- Joins a palletizer's arm and lift drive to the guide blocks that run on its column.
- Datum: the middle of the four blocks, seen from the front.
- Behind: blocks centred at ±102 across and ±192 mm up, each with four M8 threads on 50 × 50 mm, 12 mm deep. Grease ports lie 25 mm beyond each block's centre, up or down.
- In front: the arm's root plate, with M12 threads at ±22 and ±66 across, 102 up, and at ±80 across, 7 up. Two 10 mm dowels sit at ±35 across, 20 up.
- In front, 138 mm down: a gearbox with a 110 mm nose and a 72 mm pinion. Its plate shifts 1 mm for mesh and has M10 screws at ±102 across, 40 mm above and below.
- Bellows and side covers fix to the edges with M5 screws at mid-thickness: the bellows at ±40 mm across, top and bottom, the covers at ±70 mm up, on each side.
- Width up to 300 mm.
- Load: 1.5 kN·m tilting, 1.9 kN weight. 60 a year.

Blocks bolt on from the front and the arm from behind, so both faces must be flat and parallel. I start from a thicker laser-cut S235 blank, counterbore and face both sides to 20 mm, and cut the block side last.

The outline is 290 × 500 mm, enough to cover the blocks. The sixteen M8 heads sink into the front and the six M12 heads into the back, so neither fouls its neighbour. The arm's moment pulls mainly on the upper four M12 screws. With a lever of 126 mm to the root's lower edge, that is 1,500 / 0.126 / 4 = 3.0 kN each.

The 114 mm bore clears the gearbox nose by 2 mm all round, more than the 1 mm of adjustment. The pinion also passes through it, so the whole drive comes out forwards. Tapped holes over the grease ports take nipples.

CAD program (CadQuery, mm):

```python
"""Carriage plate."""

from math import copysign
import cadquery as cq


def corners(dx, dy, x=0, y=0):
    return [(x + sx * dx / 2, y + sy * dy / 2) for sx, sy in ((1, 1), (-1, 1), (-1, -1), (1, -1))]


def row(count, pitch, middle=0):
    return [middle + (k - (count - 1) / 2) * pitch for k in range(count)]


PITCH = {3: 0.5, 4: 0.7, 5: 0.8, 6: 1, 8: 1.25, 10: 1.5, 12: 1.75, 16: 2}  # ISO 261 coarse
CORE = {3: 2.5, 4: 3.3, 5: 4.2, 6: 5, 8: 6.8, 10: 8.5, 12: 10.2, 16: 14}  # tap drills
CLEAR = {3: 3.4, 4: 4.5, 5: 5.5, 6: 6.6, 8: 9, 10: 11, 12: 13.5, 16: 17.5}  # ISO 273 medium
SINK = {4: (8, 6.5), 8: (15, 8.5), 10: (18, 10), 12: (20, 12.5)}  # counterbores: diameter, depth
RUN_OUT = 2  # pitches of drilled hole under a blind thread
BOX_PILOT = 110
LIFT_PLATE_SCREWS = corners(80, 204)
BOX_WAY = BOX_PILOT + 4
RAIL_X = 102
BLOCK_HOLES = corners(50, 50)
BLOCK_PORT = 25
LIFT_Z = 2100
CARRIAGE_W, CARRIAGE_H, CARRIAGE_T, CARRIAGE_Z = 290, 500, 20, 2238
BLOCKS = corners(2 * RAIL_X, 384)
BLOCK_SCREWS = [(x + u, y + v) for x, y in BLOCKS for u, v in BLOCK_HOLES]
BLOCK_NIPPLES = [(x, y + copysign(BLOCK_PORT, y)) for x, y in BLOCKS]
SPARE_HOLES = [(16, 226), (16, 187), (-39, 212)]  # M6, for a lifting eye
CARRIAGE_BORE = (0, LIFT_Z - CARRIAGE_Z)
ROOT_SCREWS = [(x, 102) for x in row(4, 44)] + [(x, 7) for x in row(2, 160)]
ROOT_DOWELS = [(x, 20) for x in row(2, 70)]
DOWEL_D = 10
SIDE_SCREWS = row(2, 140)
EDGE_TAP = 12
FRAME_SCREWS = row(2, 80)
CARRIAGE_DRIVE_SCREWS = [(y, x + CARRIAGE_BORE[1]) for x, y in LIFT_PLATE_SCREWS]


def tapped(body, face, places, m, depth):
    points = [(x, 0) for x in places]
    return (
        body.faces(face)
        .workplane(centerOption="CenterOfBoundBox")
        .pushPoints(points)
        .hole(m, depth)
        .pushPoints(points)
        .hole(CORE[m], depth + RUN_OUT * PITCH[m])
    )


plate = (
    cq.Workplane("XY")
    .box(CARRIAGE_W, CARRIAGE_H, CARRIAGE_T, centered=(True, True, False))
    .faces(">Z")
    .workplane(origin=(0, 0, 0))
    .pushPoints([CARRIAGE_BORE])
    .hole(BOX_WAY)
    .pushPoints(BLOCK_SCREWS)
    .cboreHole(CLEAR[8], *SINK[8])
    .pushPoints(CARRIAGE_DRIVE_SCREWS)
    .hole(10)
    .pushPoints(ROOT_SCREWS)
    .hole(CLEAR[12])
    .pushPoints(ROOT_DOWELS)
    .hole(DOWEL_D)
    .pushPoints(SPARE_HOLES + BLOCK_NIPPLES)
    .hole(6)
)

# the root screws' heads sink into the underside
sink_d, sink_depth = SINK[12]
plate = plate.cut(cq.Workplane("XY").pushPoints(ROOT_SCREWS).circle(sink_d / 2).extrude(sink_depth))

for face, places in ((">Y", FRAME_SCREWS), ("<Y", FRAME_SCREWS), (">X", SIDE_SCREWS), ("<X", SIDE_SCREWS)):
    plate = tapped(plate, face, places, 5, EDGE_TAP)

result = plate
```
